Two switches in a gripper's tail must see where the piston is, and this part holds their magnet, 2 mm across and 6 long, on the axis behind it. Taking the piston's rear face as zero and rearward as positive, an M2.5 hole is tapped 5.8 deep ahead of it, the switch channels run from 15 to 61.5, and a 4.8 mm air way, through which all the cylinder's air must pass, ends at 47 with the piston at rest; the piston then moves 17.9 forward in 0.02 s, twice a second, and may lean enough to swing the magnet 0.7 sideways. The air fitting's bore is 2 mm, and the yearly need is 3,000.

Steel would draw the magnet's field away from the switches, so the carrier is aluminium; 7075-T6 gives the small M2.5 stud its strength. Drawn rod of 3.2 mm is used at its stock diameter, with only the ends turned and a cross hole drilled.

In the 4.8 air way the rod has 0.8 all round, more than the 0.7 it may swing. The ring left for air is π/4 x (4.8² - 3.2²) = 10 mm², three times the fitting's bore.

At 44 long, it holds the magnet from 38 to 44 at rest and from 20 to 26 at full stroke, both within the switch channels, and stays 3 short of the air way's end. The magnet is bonded in a 2.05 bore, with 0.57 of wall round it. The stud is 5 long, relieved to 1.9 under the shoulder so that it screws down flat. A pin through the 1.2 mm cross hole turns it home, and a drop of medium thread lock on the stud keeps the piston's quick strokes from shaking it loose.

CAD program (CadQuery, mm):

```python
"""Magnet carrier. The rod that holds the magnet between the sensor slots; the origin lies at its shoulder."""

import cadquery as cq

EDGE = 0.3  # broken edges and lead-ins
ROD_D, ROD_L = 3.2, 44
TOMMY_D, TOMMY_X = 1.2, 4  # cross hole for the pin that screws it in
STUD_D = 2.5
STUD_L = 5
STUD_RELIEF_D = 1.9
STUD_RELIEF_L = 1
MAGNET_D, MAGNET_L, GLUE_GAP = 2, 6, 0.05


section = cq.Workplane("XY").polyline([
    (-STUD_L, 0), (ROD_L, 0), (ROD_L, ROD_D / 2), (0, ROD_D / 2), (0, STUD_RELIEF_D / 2),
    (-STUD_RELIEF_L, STUD_RELIEF_D / 2), (-STUD_RELIEF_L, STUD_D / 2),
    (-STUD_L + EDGE, STUD_D / 2), (-STUD_L, STUD_D / 2 - EDGE),
]).close()

carrier = (
    section.revolve(360, (0, 0, 0), (1, 0, 0))
    .faces(">X").workplane(origin=(ROD_L, 0, 0))
    .hole(MAGNET_D + GLUE_GAP, MAGNET_L)
)

tommy_hole = cq.Workplane("XY", origin=(TOMMY_X, 0, 0)).circle(TOMMY_D / 2).extrude(ROD_D, both=True)

result = carrier.cut(tommy_hole)
```
